A frame is wanted that holds a clear lamp window against its foam seal on the front wall of an outdoor electrical box, 2,000 a year. With the wall's face and the window's centre as datum, the window's flange is 70 × 27 mm and must be held with its front at 3.5 mm, which squeezes the seal to 2 mm; its raised part, 68 × 22 mm with 2.5 mm corners and 1° of taper, reaches 8.5 mm. The wall has 3.6 mm holes 38.3 mm either side of the centre, for 3 mm screws driven from inside the box, with nylon sealing washers under their heads, that reach 6 mm beyond the wall's face.

Seal pressure should not depend on how hard someone turns a screw. The frame's skirt and two screw bosses therefore seat on the wall, and an inner lip stops 3.5 mm short of it, which fixes the foam at 2 mm.

It is injection moulded in black polycarbonate, 84 × 36 × 8.5 mm, with 1.5 mm walls and 1° of draft. A two-plate tool is enough, because the core forms the opening, the lip and the bosses in one direction. The opening is 0.2 mm larger than the window all round and tapers with it.

The bosses are 6 mm in diameter and stand just beyond the ends of the window's flange, joined to the skirt. Their 2.55 mm pilot holes are 7 mm deep for thread-forming screws, and 1.5 mm of plastic closes them at the front, so no screw shows and no water enters from the front. The wall's two holes lie outside the foam seal, and the bosses only rest on the wall, so water that creeps behind the frame is stopped by the nylon washers under the screw heads; they must not be left out.

CAD program (CadQuery, mm):

```python
"""Bezel. Its skirt and bosses seat on the wall; its inner lip presses the window's flange onto the seal."""

import cadquery as cq

BEZEL_W, BEZEL_H, BEZEL_R, BEZEL_DEEP = 84, 36, 5, 8.5
WINDOW_W, WINDOW_H, WINDOW_R, WINDOW_PLAY = 68, 22, 2.5, 0.2
SHELL, SHELL_R, DRAFT = 1.5, 2, 1  # moulded wall
SEAL_SET = 2
BOSS_X = 38.3
BOSS_D = 6
PILOT_D = 2.55
PILOT_L = 7


def rounded(w, h, r):
    return cq.Sketch().rect(w, h).vertices().fillet(r)


def drafted(w, h, r, z0, z1, top_r=0):
    """A rounded block that narrows upward by the mould's draft."""
    part = (
        cq.Workplane("XY", origin=(0, 0, z0))
        .placeSketch(rounded(w, h, r))
        .extrude(z1 - z0, taper=DRAFT)
    )
    if top_r:
        part = part.faces(">Z").edges().fillet(top_r)
    return part


def bezel_form():
    return drafted(BEZEL_W, BEZEL_H, BEZEL_R, 0, BEZEL_DEEP, SHELL_R)


ceiling = BEZEL_DEEP - SHELL
opening = (WINDOW_W + 2 * WINDOW_PLAY, WINDOW_H + 2 * WINDOW_PLAY, WINDOW_R + WINDOW_PLAY)
boss_points = [(-BOSS_X, 0), (BOSS_X, 0)]

cavity = drafted(BEZEL_W - 2 * SHELL, BEZEL_H - 2 * SHELL, BEZEL_R - SHELL, 0, ceiling, SHELL_R - SHELL)
lip = (
    cq.Workplane("XY", origin=(0, 0, ceiling))
    .placeSketch(rounded(opening[0] + 2 * SHELL, opening[1] + 2 * SHELL, opening[2] + SHELL))
    .extrude(SEAL_SET + SHELL - ceiling, taper=DRAFT)
)
bosses = (
    cq.Workplane("XY", origin=(0, 0, ceiling))
    .pushPoints(boss_points)
    .circle(BOSS_D / 2)
    .extrude(-ceiling, taper=DRAFT)
)
pilots = cq.Workplane("XY").pushPoints(boss_points).circle(PILOT_D / 2).extrude(PILOT_L)

result = (
    bezel_form()
    .cut(cavity)
    .union(lip)
    .union(bosses)
    .cut(drafted(*opening, SEAL_SET, BEZEL_DEEP))
    .cut(pilots)
)
```
